This is the pressure tube of the hydraulic cylinder that moves an underwater excavator's arm. The bore is 90 mm and the stroke 720, with a piston 106 long; reliefs open at 24.5 MPa. Measured from the base pin's axis, the end cap's face lies at 110, with an 89.6 mm spigot reaching back to 92. At the other end a gland enters 40 mm deep with a diameter of 92.9, and its 89.95 nose seals in the bore 90 mm from the tube's end. Behind the stop the piston needs 10 mm more room for its cushion. The piston's last 50 mm are a spear 59.85 mm thick, which enters the gland's nose near full stroke and traps the oil round it, between the piston's seal and the nose's. Oil enters at both ends through ports with 15.6 mm spigots. The piston's seal stands 92 mm across before it is squeezed, and it goes in from the gland's end. Two tubes are made a year, for use in sea water.

Adding up cap face, piston, stroke, cushion room and gland puts the tube's end at 986 from the pin; it starts at 92, so it is 894 long. It is drawn S355 tube, 110 outside, turned at both ends.

The mouth is opened to 93 from just before the outer port. The seal, 92 across when free, passes the port's edge without touching it and is squeezed only by the slope that follows. This is also the thinnest wall under pressure, 8.5 mm: 24.5 × 93 / 17 = 134 MPa, before the local rise at the port hole, where a welded-on port adds metal.

The cushion loads the 10 mm wall harder. Its trapped oil can't reach the reliefs, and takes the cap end's whole push on the ring round the spear: 24.5 × 90² / (90² − 59.85²) = 44 MPa, which makes 44 × 90 / 20 = 198 MPa in the wall. Stopping the swinging arm adds to that; S355 yields at 355, which would take 79 MPa of oil.

The 16 mm port holes lie at 119 and 937. The cap's end has a bevel over a 1.5 mm land for a V weld. Honing waits until everything but the cap is welded on, since those welds would distort a finished bore.

The model, in build123d:

```python
"""Arm barrel."""

from math import radians, tan
from build123d import *

RAMS = {"Boom": (100, 120, 55, 39, 1160, 710), "Arm": (90, 110, 55, 36, 1150, 720), "Tool": (75, 90, 45, 30, 990, 600)}
BARREL_START = 92
CAP_FACE = 110
GLAND_SPIGOT = 40
PISTON_L = 80
PISTON_NOSE = 14
PISTON_BODY = 42
MOUTH_RELIEF, LEAD_IN, WELD_LAND, WELD_BEVEL = 1.5, 6, 1.5, 30  # a side; the lead-ins slope 14 degrees
CUSHIONED = ("Boom", "Arm")  # at full stroke, where their leverage is least and the links swing fastest
CUSHION_L = 50
CUSHION_ROOM = 10
DOWN = (0, 0, -1)
RIGHT = (1, 0, 0)
STANDING = (Align.CENTER, Align.CENTER, Align.MIN)


def outline(corners):
    """A polygon of corners (x, y) or (x, y, radius)."""
    area = sum(a[0] * b[1] - b[0] * a[1] for a, b in zip(corners, corners[1:] + corners[:1]))
    with BuildSketch() as sketch:
        Polygon(*[c[:2] for c in (corners if area > 0 else corners[::-1])], align=None)
        for x, y, radius in (c for c in corners if len(c) == 3):
            fillet(sketch.vertices().sort_by_distance((x, y, 0))[0], radius)
    return sketch.sketch


def turn(profile):
    """Revolves a profile of (radius, z) about Z."""
    revolve(Plane.XZ * outline(profile), Axis.Z)


def drill(d, depth, spots, way=DOWN):
    with Locations(*[Plane(origin=s, z_dir=way) for s in spots]):
        Cylinder(d / 2, depth, align=STANDING, mode=Mode.SUBTRACT)


def piston_length(name):
    return PISTON_NOSE + PISTON_BODY + CUSHION_L if name in CUSHIONED else PISTON_L


def barrel_end(name):
    return CAP_FACE + piston_length(name) + RAMS[name][5] + CUSHION_ROOM * (name in CUSHIONED) + GLAND_SPIGOT


def ram_ports(name):
    return CAP_FACE + 9, barrel_end(name) - GLAND_SPIGOT - 9


def weld_bevel(name):
    """The length of each flank of the V that joins cap and barrel; the cap's spigot backs its root."""
    bore, outside = RAMS[name][:2]
    return round(((outside - bore) / 2 - WELD_LAND) * tan(radians(WELD_BEVEL)))


name = "Arm"

bore, outside = (v / 2 for v in RAMS[name][:2])
end, mouth, relief = barrel_end(name), bore + MOUTH_RELIEF, ram_ports(name)[1] - 9
with BuildPart() as piece:
    turn([(bore, BARREL_START), (bore + WELD_LAND, BARREL_START), (outside, BARREL_START + weld_bevel(name)), (outside, end),
          (mouth + MOUTH_RELIEF, end), (mouth, end - LEAD_IN), (mouth, relief), (bore, relief - LEAD_IN)])
    drill(16, outside, [(-outside, 0, z) for z in ram_ports(name)], RIGHT)

result = piece.part
```
